This plate is the floor of a delivery robot's upper body. Goods bin and shell stand on it, 28 kg in all with the goods, and four posts carry it. Origin at its centre, y rearward, mm:

- Post tops, 8 x 25, at (±173, ±104), each with two M4 threads 14 apart along y. The bin's rounded foot overhangs them.
- Bin, from below: 3.9 screws at (±160, ±60). A moulding stub under it, less than 12 across, at (0, −20).
- Shell, from below: 3.9 screws at (±186.5, ±186.5), in M5 clearance holes.
- Lamp mast on top: M4 at (±21, −225).
- M3 from below for a thin ceiling: (±70, ±70), (±212, 0), (0, 215), (±60, −212).
- M3 from above: speaker at (92, 180), 32 square, sounding downward; connector at (−104, 170), 50 apart.
- D-shaped plug, 57.7 x 10.7, at (−148, 159), turned 133°, M3 63.5 apart.
- A hand must reach up near (−10, 176).

The shell's inside leaves 236 on the axes.

The load decides little here. With all 275 N at the middle of the 346 mm between the posts, 24 N m on 400 mm of net width gives 22 MPa in 4 mm aluminium.

The thickness comes from the screws. The post screws must be flush under the bin's foot, and an M4 countersink takes over 2 mm; in 4 mm, a sound land remains below it. The 17 M3 holes can also be tapped straight into the plate, eight turns each, which saves as many pressed-in nuts. Only the mast's two M4 places get those.

5052-H32 cuts cleanly on the laser; tapping and countersinking follow in a drill jig.

The hand hole is 120 x 56 mm with round corners. The D-shaped opening has 0.4 mm of play all round and admits its plug only one way round. A 30 mm hole lets the speaker sound downward, and a 12 mm one clears the bin's stub.

The part in CadQuery (millimetres):

```python
"""Load plate."""

import math
import cadquery as cq

CLEAR = {2: 2.4, 3: 3.4, 4: 4.5, 5: 5.5, 6: 6.6}  # clearance holes, ISO 273
NUT_HOLE = {3: 4.2, 4: 5.4, 5: 6.4, 6: 8.7}  # holes for self-clinching nuts and standoffs
SHELL_SCREW_XY = 186.5
BIN_SCREWS = [(x, y) for x in (160, -160) for y in (-60, 60)]
BIN_GATE, GATE_HOLE = (0, -20), 12  # the stub of its sprue stands in a hole of the load plate
LOAD_T = 4
LOAD_HALF = 234
CEILING_SCREWS = [(70, -70), (-70, -70), (70, 70), (-70, 70), (212, 0), (-212, 0), (0, 215), (60, -212), (-60, -212)]
HAND_HOLE, HAND_XY = (120, 56), (-10, 176)  # through the load plate, for plugging the shell's loom
TRUNK_XY = (-148, 159)
TRUNK_TURN = 133
TRUNK_PITCH = 63.5
TRUNK_BACK = (57.7, 10.7, 4.5)
TRUNK_PLAY = 0.4
POST_X = 173
POST_Y = 104
POST_PITCH = 14
MAST_PITCH = 42
MAST_SCREW_Y = -225
SPEAKER_XY, SPEAKER_PITCH = (92, 180), 32
JUNCTION_XY = (-104, 170)
JUNCTION_PITCH = 50
SIDES = (1, -1)
CORNERS = [(i, j) for j in (-1, 1) for i in SIDES]


def sin(degrees):
    return math.sin(math.radians(degrees))


def cos(degrees):
    return math.cos(math.radians(degrees))


def tan(degrees):
    return math.tan(math.radians(degrees))


def grid(width, length, middle=(0, 0)):
    return [(middle[0] + i * width / 2, middle[1] + j * length / 2) for i, j in CORNERS]


def d_plug(size, height, grown=0.0):
    """The body of a D-subminiature shell, which goes into its hole only one way round."""
    x, y = size[0] / 2 + grown / tan(40), size[1] / 2 + grown
    top = x - 2 * y / tan(80)
    return (
        cq.Workplane("XY")
        .polyline([(-x, -y), (x, -y), (top, y), (-top, y)])
        .close()
        .extrude(height)
        .edges("|Z")
        .fillet(2.5 + grown)
    )


def cushion(half):
    """The bulging square in arcs, for the plates that lie inside the covers."""
    side, corner = 4.4 * half, 0.56 * half
    turn = 45 - math.degrees(math.asin((side - half) * sin(45) / (side - corner)))
    x, y = half - side + side * cos(turn), side * sin(turn)
    ends = [(x, -y), (x, y), (y, x), (-y, x), (-x, y), (-x, -y), (-y, -x), (y, -x), (x, -y)]
    outline = cq.Workplane("XY").moveTo(*ends[0])
    for k in range(8):
        outline = outline.radiusArc(ends[k + 1], -(corner if k % 2 else side))
    return outline.close()


TRUNK_SCREWS = [
    (TRUNK_XY[0] + s * TRUNK_PITCH / 2 * cos(TRUNK_TURN), TRUNK_XY[1] + s * TRUNK_PITCH / 2 * sin(TRUNK_TURN))
    for s in SIDES
]
POST_SCREWS = [(i * POST_X, j * POST_Y + s * POST_PITCH / 2) for i, j in CORNERS for s in SIDES]
MAST_SCREWS = [(s * MAST_PITCH / 2, MAST_SCREW_Y) for s in SIDES]
SHELL_SCREWS = grid(2 * SHELL_SCREW_XY, 2 * SHELL_SCREW_XY)
SPEAKER_SCREWS = grid(SPEAKER_PITCH, SPEAKER_PITCH, SPEAKER_XY)
JUNCTION_SCREWS = [(JUNCTION_XY[0] + s * JUNCTION_PITCH / 2, JUNCTION_XY[1]) for s in SIDES]
PLATE_THREADS = CEILING_SCREWS + SPEAKER_SCREWS + JUNCTION_SCREWS + TRUNK_SCREWS

hand_hole = (
    cq.Workplane("XY")
    .box(*HAND_HOLE, LOAD_T, centered=(True, True, False))
    .edges("|Z")
    .fillet(15)
    .translate((*HAND_XY, 0))
)
trunk_hole = (
    d_plug(TRUNK_BACK, LOAD_T, TRUNK_PLAY)
    .rotate((0, 0, 0), (0, 0, 1), TRUNK_TURN)
    .translate((*TRUNK_XY, 0))
)

plate = (
    cushion(LOAD_HALF)
    .extrude(LOAD_T)
    .faces(">Z")
    .workplane(origin=(0, 0, LOAD_T))
    .pushPoints(MAST_SCREWS)
    .hole(NUT_HOLE[4])
    .pushPoints(BIN_SCREWS)
    .hole(CLEAR[4])
    .pushPoints(SHELL_SCREWS)
    .hole(CLEAR[5])
    .pushPoints(PLATE_THREADS)
    .hole(3)
    .pushPoints([SPEAKER_XY])
    .hole(30)
    .pushPoints([BIN_GATE])
    .hole(GATE_HOLE)
    .pushPoints(POST_SCREWS)
    .cskHole(CLEAR[4], 2 * 1.12 * 4, 90)  # for ISO 10642 heads
    .cut(hand_hole)
    .cut(trunk_hole)
)

result = plate
```
